A shaft carries torque from a gearbox's hollow output to a track sprocket. Distances are from the sprocket's middle. The gearbox hub runs from 177 to 297 mm inboard, with a 35 mm bore and a keyway for a 10 x 8 mm key, and must be held endways on the shaft. The sprocket's hub covers 44 mm each way, with a 40 mm bore and a keyway for a 12 x 8 mm key. Bearings of 40 mm bore grip from 60 to 109 mm on both sides, centred at 79 mm. The track's edge is 115 mm outboard. The shaft goes in from outside through the inner bearing. Torque peaks at 410 N m both ways, and the track can pull with 13 kN. It works in mud; 2,000 are needed a year.

Pull at the sprocket is the heavier load: 13 kN x 158 / 4 = 514 N m between the bearings. With the key seat taken off, the 40 mm section keeps about 5,360 mm³, so it sees 96 MPa, reversed at every turn. I choose 42CrMo4 for its fatigue strength at the key seats, turned and then ground on the fits. The grinder needs a centre at each end, and with a plain M12 hole the shaft would have one at the outer end only. The mouth of that hole therefore has a 60° countersink, 16 mm across.

The shaft is 408 mm long and ends 112 mm outboard, inside the track's edge. It steps down to 35 mm for the gearbox, and the shoulder bears on the gearbox hub. The 410 N m reverses through the corner under the shoulder, and a sharp one could start a crack: it has a radius of 0.4 mm, which the 0.5 mm chamfer of the hub's bore clears. The inner end stops 1 mm short of the hub's far face, so a washer on an M12 screw in the shaft's end clamps the hub and not the shaft.

The gearbox key would stand 20.5 mm from the axis, too high for a 40 mm bearing. Its seat is therefore open at the inner end, and the key slides in last.

The part in CadQuery (millimetres):

```python
"""Drive shaft. z runs outward from its inner end, so the sprocket's middle is at z = 296; BOX_X and TRACK_X count from the machine's middle."""

import math
import cadquery as cq

GAUGE = 880
BOX_X = 203  # middle of a gearbox
SHAFT_D, BORE_D, SHAFT_FIT, SHAFT_PAST = 40, 35, 0.02, 112  # it steps down to the gearbox's bore
CENTRE_HOLE_D, TAP_CENTRE_D = 6, 16  # 60 degrees, for the tailstock and the grinder; the wide one is the tapped hole's mouth
SHAFT_FILLET = 0.4  # under the shoulder; the gearbox hub's bore has a chamfer of 0.5
SHAFT_SHORT, SHAFT_TAP, SHAFT_TAP_L = 1, 12, 24  # it ends short of the bore's mouth, so that the end washer clamps the hub
KEY_H = 8
KEY_SINK = 5
SPROCKET_KEY, BOX_KEY = (80, 12), (100, 10)  # length, width
OUT_L = 120
TRACK_X = GAUGE / 2
SHAFT_X = BOX_X - OUT_L / 2 + SHAFT_SHORT
SHAFT_L = TRACK_X + SHAFT_PAST - SHAFT_X


def revolved(points):
    """A half section revolved about Z, from (radius, z) points."""
    return cq.Workplane("XZ").polyline(points).close().revolve(360, (0, 0, 0), (0, 1, 0))


def blind_hole(d, pitch, tapped, drilled):
    """A tapped hole that goes down from z = 0 and ends in the drill's point."""
    core = (d - pitch) / 2
    return revolved([(0, 0), (d / 2, 0), (d / 2, -tapped), (core, -tapped), (core, -drilled), (0, -drilled - 0.36 * core)])


def centre_hole(z, inward, d=CENTRE_HOLE_D):
    """From the point to the mouth, for a half section."""
    return [(0, z + inward * d / 2 * math.sqrt(3)), (d / 2, z)]


SHAFT_R, STUB_R, STUB_L = (SHAFT_D - SHAFT_FIT) / 2, (BORE_D - SHAFT_FIT) / 2, OUT_L - SHAFT_SHORT
SHAFT_OUTSIDE = [(STUB_R - 1.5, 0), (STUB_R, 1.5), (STUB_R, STUB_L), (SHAFT_R - 0.4, STUB_L), (SHAFT_R, STUB_L + 1),
                 (SHAFT_R, SHAFT_L - 1.5), (SHAFT_R - 1.5, SHAFT_L)]
SPROCKET_KEY_X, SPROCKET_KEY_Z = SHAFT_D / 2 - KEY_SINK, TRACK_X - SHAFT_X
BOX_KEY_X, BOX_KEY_Z = BORE_D / 2 - KEY_SINK, BOX_KEY[0] / 2 - SHAFT_SHORT + 0.1  # just clear of the end washer
SHAFT_DRILL_L = SHAFT_TAP_L + 6


def key_seat(x, z):
    return cq.Workplane(cq.Plane((x, 0, z), (0, 0, 1), (1, 0, 0)))


shoulder_root = cq.selectors.BoxSelector(
    (-STUB_R - 1, -STUB_R - 1, STUB_L - 0.1), (STUB_R + 1, STUB_R + 1, STUB_L + 0.1), boundingbox=True
)

result = (
    revolved([*centre_hole(0, 1, TAP_CENTRE_D), *SHAFT_OUTSIDE, *centre_hole(SHAFT_L, -1)[::-1]])
    .edges(shoulder_root)
    .fillet(SHAFT_FILLET)
    .cut(key_seat(SPROCKET_KEY_X, SPROCKET_KEY_Z).slot2D(*SPROCKET_KEY).extrude(KEY_H))
    # open at the end: the key is slid in last
    .cut(key_seat(BOX_KEY_X, 0).slot2D(2 * BOX_KEY_Z + BOX_KEY[0], BOX_KEY[1]).extrude(KEY_H))
    .cut(blind_hole(SHAFT_TAP, 1.8, SHAFT_TAP_L, SHAFT_DRILL_L).rotate((0, 0, 0), (1, 0, 0), 180))
)
```
